Needed: 900 a year of a thumb-operated latch that keeps a drone's folding arm open. x runs outward from the joint face, z up from the arm's axis.

- It turns on a 3 mm hardened pin at (20, 19), fixed in the arm.
- It holds a 4 mm hardened catch pin at (-5, 19), fixed in the frame. Both pins are placed within 0.05 mm.
- It works in a 9.4 mm slot whose floor is at z = 11.5 inside the joint face and z = 15 outside it. From x = 36 outward the arm's round top lies lower, at z = 14.5, and stops the opened lever. A plate edge stands at x = -13.
- A 6.4 mm spring at x = 32, seated at z = 13.5 and 13 mm long when fitted, pushes up with 22 N.
- The arm's weight tries to pull the two pins apart with 110 N, and 330 N in a hard landing.
- It must take up play, close by itself as the arm is raised, and open by about 16°.
- Rain and grit.

The hook has to draw the joint tight and stay shut under load. Its face is a 4.5° wedge, which locks itself at any friction above 0.08. Below the wedge the face turns into an 8° undercut, so the load holds the hook in even if friction fails. A ramp under the nose lets the catch pin lift the hook as the arm comes up, and 1.4 mm under the lever leaves room to drop as the wedge wears.

The weakest section is the bar over the catch pin, 5.5 mm deep and 9 mm wide. At 330 N, pulling 6.75 mm below its middle, it sees about 56 MPa. I choose 7075, milled from bar with hook and pivot in one set-up, since their distance sets the fit. Black anodising protects the lever from corrosion, but the catch pin will rub it off the wedge, so look there for pitting at each service.

The tail rises to about z = 43, some 40 mm out from the pivot. The spring's 0.26 N m then takes about 7 N of thumb to start, plus friction, once the arm is lifted off the hook. With the arm's 110 N still on it, the undercut and a friction of 0.2 add about 26 N, and the arm drops as the hook lets go. So hold the arm up before pressing.

CAD program (build123d, mm):

```python
"""Latch lever."""

import math
from build123d import *

LEAD_IN = 0.4
EAR_L = 12
SLOT_FLOOR = 15
LEVER_T = 9
LATCH_Z, LATCH_X, LATCH_PIN, CATCH_X, CATCH_PIN = 19, 20, 3, -5, 4
DOWEL_PLAY = 0.03
HOOK_NOSE, HOOK_ROOF, LEVER_TOP, LEVER_BELLY = 18.5, 23, 28.5, 20  # as the arm is raised, the catch pin meets the ramp below the nose
HOOK_LEAN, HOOK_WEDGE, HOOK_TAKE_UP = 4.5, 4, 1.4  # the wedge that draws the joint shut, its run below the catch pin, and the room under the lever for wear
BARB_LEAN, BARB_L = 8, 2.4  # below the wedge the hook is undercut, so that the arm's weight holds it in
SPRING_X = 32
SPRING_POCKET = 7
SPRING_SEAT = 13.5
SPRING_L = 13
LOW = (Align.CENTER, Align.CENTER, Align.MIN)


def profile(corners, plane=Plane.XY):
    """A sketch through corners (x, y) or (x, y, radius)."""
    with BuildSketch(plane) as sketch:
        Polygon(*[corner[:2] for corner in corners], align=None)
        for x, y, *radius in corners:
            if any(radius):
                fillet(sketch.vertices().sort_by_distance((x, y, 0))[0], radius[0])
    return sketch.sketch


def seat(d, depth):
    """A flat-bottomed bore down from z = 0, with a lead-in."""
    with BuildPart() as hole:
        revolve(profile([(0, 0), (d / 2 + LEAD_IN, 0), (d / 2, -LEAD_IN), (d / 2, -depth), (0, -depth)], Plane.XZ))
    return hole.part


def on_side(x, y, z):
    """A place on a face that looks along y, away from the middle plane."""
    return Pos(x, y, z) * Rot(-math.copysign(90, y), 0, 0)


HOOK_R = LATCH_X - CATCH_X + CATCH_PIN / 2 / math.cos(math.radians(HOOK_LEAN))


def on_hook(drop):
    """A point of the hook's face, so far round the latch pin below the catch pin: first the wedge recedes, then the barb comes forward."""
    wedge = min(drop, HOOK_WEDGE)
    reach = HOOK_R + wedge * math.tan(math.radians(HOOK_LEAN)) - (drop - wedge) * math.tan(math.radians(BARB_LEAN))
    return (LATCH_X - reach * math.cos(drop / HOOK_R), LATCH_Z - reach * math.sin(drop / HOOK_R))


LEVER = [(*on_hook(HOOK_WEDGE), 1.7), (*on_hook(HOOK_WEDGE + BARB_L), 0.4), (-EAR_L, HOOK_NOSE, 1), (-EAR_L, LEVER_TOP, 4), (40, LEVER_TOP, 10), (59, 44, 1.8),
         (62, 40.5, 1.8), (40.5, LEVER_BELLY, 4), (26, LEVER_BELLY, 1.7), (23, 15.6, 2), (3, SLOT_FLOOR + HOOK_TAKE_UP, 1), (0, HOOK_ROOF, 1.7),
         (*on_hook(LATCH_Z - HOOK_ROOF), 1.7)]


def lever_side():
    with BuildSketch(Plane.XZ) as side:
        with BuildLine():
            Polyline(*[corner[:2] for corner in LEVER])
            ThreePointArc(LEVER[-1][:2], on_hook(0), LEVER[0][:2])
        make_face()
        for x, z, radius in LEVER:
            fillet(side.vertices().sort_by_distance((x, z, 0))[0], radius)
    return side.sketch


with BuildPart() as lever:
    extrude(lever_side(), LEVER_T / 2, both=True)
    with Locations(on_side(LATCH_X, LEVER_T / 2, LATCH_Z)):
        add(seat(LATCH_PIN + DOWEL_PLAY, LEVER_T), mode=Mode.SUBTRACT)
    with Locations((SPRING_X, 0, SPRING_SEAT)):
        Cylinder(SPRING_POCKET / 2, SPRING_L, align=LOW, mode=Mode.SUBTRACT)

result = lever.part
```
